- Job: gathers air from two cross manifolds under a router's vacuum table and leads it to the pump pipe.
- Datum: centre of the first inlet, on the manifolds' level undersides. y runs toward the second manifold.
- Manifolds: each 100 mm wide along y, with 70 mm openings facing down at y = 0 and y = 1120.
- Pump pipe: 76 mm outside, 70 mm bore. It arrives square from the left at y = 1075, 130 mm below the datum, and ends 50 mm left of the inlets' axis.
- Room: a frame tube passes 230 mm below the manifolds.
- Load: 0.8 bar below atmosphere, constantly switched.
- All joints must be airtight.
- Quantity: 60 a year.

Both inlets lie on one line, so a straight length of rectangular hollow section does the whole job. It is S235, sawn to 1320 mm, with three 70 mm holes: two in the top and one in the left side.

The section is 100 x 200 mm. The width matches the manifolds and puts the side wall at the pump pipe's end. The height leaves 30 mm over the frame tube.

The wall is 6 mm. Under 0.08 MPa the tall side bends with about 0.08 x 194² / 16 = 188 N mm per mm, which is 31 MPa. A 2 mm wall would reach about 295 MPa, above the steel's 235 MPa yield.

Constant switching sets the thickness. The stress comes and goes at the welds to the manifolds and the pump pipe, and such welds endure only about 50 MPa without end. A 3 mm wall would stay below yield, but its 129 MPa would crack them in time.

The tube runs 100 mm past each inlet axis, which is 50 mm beyond the manifold's edge and leaves room to weld round the joint. Its ends stay open for welded caps. The tube's corners are rounded to 12 mm, so the caps' designer is asked for corners of 10 mm instead of 5 mm, which would stand 0.8 mm proud of the tube.

The model, in CadQuery:

```python
"""Vacuum trunk.

The origin lies on the first inlet's axis at the tube's mid-height, 100 mm below the brief's datum. z points up.
"""

import cadquery as cq

BED_TOP = 660
CROSS_W = 100
CROSS_H = 200
PORT_YS = (2645, 3765)
OUTLET_Y = 3720
OUTLET_Z = 330


def box_tube(wide, high, wall, start, end):
    """Hollow section to EN 10219."""
    plane = cq.Workplane("XZ", origin=(0, start, 0))
    outside = plane.rect(wide, high).extrude(start - end).edges("|Y").fillet(2 * wall)
    inside = plane.rect(wide - 2 * wall, high - 2 * wall).extrude(start - end).edges("|Y").fillet(wall)
    return outside.cut(inside)


span = PORT_YS[1] - PORT_YS[0]

piece = box_tube(CROSS_W, CROSS_H, 6, -CROSS_W, span + CROSS_W)  # the wall spares the welds, as the vacuum is constantly switched

inlets = cq.Workplane("XY").pushPoints([(0, 0), (0, span)]).circle(70 / 2).extrude(CROSS_H)
outlet = (
    cq.Workplane("YZ")
    .center(OUTLET_Y - PORT_YS[0], OUTLET_Z - BED_TOP + 1.5 * CROSS_H)
    .circle(70 / 2)
    .extrude(-CROSS_W)
)

result = piece.cut(inlets).cut(outlet)
```
